- One of two arms that hold the lower end of a saw's feed cylinder beside a moving carriage.
- Datum: cylinder pin; x toward the carriage, z up.
- The pin's M12 end is clamped in this arm.
- Carriage side: a steel foot with a vertical face at x 187, from z 250 to 325. The arm joins it for good.
- Machine deck: its edge is at x 64 and its top at z -12. The arm travels along it and must not touch.
- A valve plate is screwed on with M6 at x 1, z 41 and 108; a cable clip with M5 at x 72, z 234.
- Load: this arm's share of the cylinder's 1,180 N is about 540 N, nearly vertical.
- 20 a year.

The pin lies beyond the deck's edge, close to deck height, while the foot is 250 mm higher and 187 mm inward. So the arm is a bent leg: it reaches outward from the foot, then drops to the pin. Its lower end stops at x 38, which leaves 26 mm to the deck.

Nearly all the load lies in one plane, so a flat 10 mm plate does the work, laser cut in S235 and welded to the foot. At the foot it is 75 mm deep: 540 N × 187 mm / 9,375 mm³ = 11 MPa. The low stress keeps the cylinder's footing stiff while the blade feeds.

The 12.2 mm pin hole is drilled to let the M12 end through with little play. At 10 mm the plate is also thick enough to take the M6 and M5 threads directly.

The model, in build123d:

```python
"""Cylinder arm."""

from build123d import *

POST_X = (-232, -172)
PLATE_T = 10
ARM_FOOT_T = 25
ARM_FOOT_Z = (262, 337)
FEED_PIN = (-444, 12)
VALVE_PLATE_SCREWS = [(-443, z) for z in (53, 120)]
SADDLE_SCREW_X = 18
ARM_SADDLE = Pos(54, 0, 230) * Rot(0, -12, 0) * Rot(-90, 0, 0)
COARSE = {3: 0.5, 4: 0.7, 5: 0.8, 6: 1, 8: 1.25, 10: 1.5, 12: 1.75, 16: 2, 20: 2.5, 24: 3}
X = Vector(1, 0, 0)
Y = Vector(0, 1, 0)
CUT = Mode.SUBTRACT
BASE = (Align.CENTER, Align.CENTER, Align.MIN)


def boss(starts, way, d, length, mode=Mode.ADD):
    with Locations(*[Plane(p, z_dir=way) for p in starts]):
        Cylinder(d / 2, length, align=BASE, mode=mode)


def drill(starts, way, d, depth, counterbore=None, pointed=False):
    boss(starts, way, d, depth, CUT)
    if counterbore:
        boss(starts, way, *counterbore, CUT)
    if pointed:  # a drill point of 140 degrees
        with Locations(*[Plane(Vector(p) + way * depth, z_dir=way) for p in starts]):
            Cone(d / 2, 0, 0.18 * d, align=BASE, mode=CUT)


def core_size(d, pitch=None):
    return round(d - (pitch or COARSE[d]), 1)


def tap_blind(starts, way, d, depth, pitch=None, pointed=False):
    """A blind thread; its core is drilled three pitches deeper."""
    drill(starts, way, core_size(d, pitch), depth + 3 * (pitch or COARSE[d]), (d, depth), pointed)


def saddle_holes(places, wall=None):
    """The thread for each saddle's screw, through a wall or blind."""
    for place in places:
        seat = Plane(place * Pos(SADDLE_SCREW_X, 0, 0))
        if wall:
            drill([seat.origin], seat.z_dir, 5, wall)
        else:
            tap_blind([seat.origin], seat.z_dir, 5, 10)


def sketch_of(points, plane):
    """A closed outline. (u, v) is a corner, (u, v, r) a rounded one, (u, v, "arc") a point on an arc between its neighbours."""
    with BuildSketch(plane) as sketch:
        with BuildLine():
            for k, p in enumerate(points):
                q, after = points[(k + 1) % len(points)], points[(k + 2) % len(points)]
                if q[-1] == "arc":
                    ThreePointArc(p[:2], q[:2], after[:2])
                elif p[-1] != "arc":
                    Line(p[:2], q[:2])
        make_face()
        for p in points:
            if len(p) == 3 and p[2] != "arc":
                fillet(sketch.vertices().sort_by_distance(p[:2])[0], p[2])
    return sketch.sketch


def across(way, start):
    """The sketch plane square to an axis: (y, z) across X, (x, z) across Y, (x, y) across Z."""
    return Plane.YZ.offset(start) if way == X else Plane.XZ.offset(-start) if way == Y else Plane.XY.offset(start)


def prism(points, way, span, mode=Mode.ADD):
    extrude(sketch_of(points, across(way, span[0])), amount=span[1] - span[0], dir=way, mode=mode)


def arm_plate(hole):
    """Its origin is the cylinder's lower pin."""
    root = POST_X[0] - ARM_FOOT_T
    outline = [(root, ARM_FOOT_Z[0]), (root, ARM_FOOT_Z[1]), (root - 20, 358), (-372, 358), (-453, 272), (-463, 12), (-435, -17, "arc"), (-406, 8), (-359, 266, 8)]
    prism([(p[0] - FEED_PIN[0], p[1] - FEED_PIN[1], *p[2:]) for p in outline], Y, (0, PLATE_T))
    drill([(0, 0, 0)], Y, hole, PLATE_T)


with BuildPart() as arm:
    arm_plate(12.2)
    drill([(x - FEED_PIN[0], 0, z - FEED_PIN[1]) for x, z in VALVE_PLATE_SCREWS], Y, 6, PLATE_T)
    saddle_holes([ARM_SADDLE], PLATE_T)

result = arm.part
```
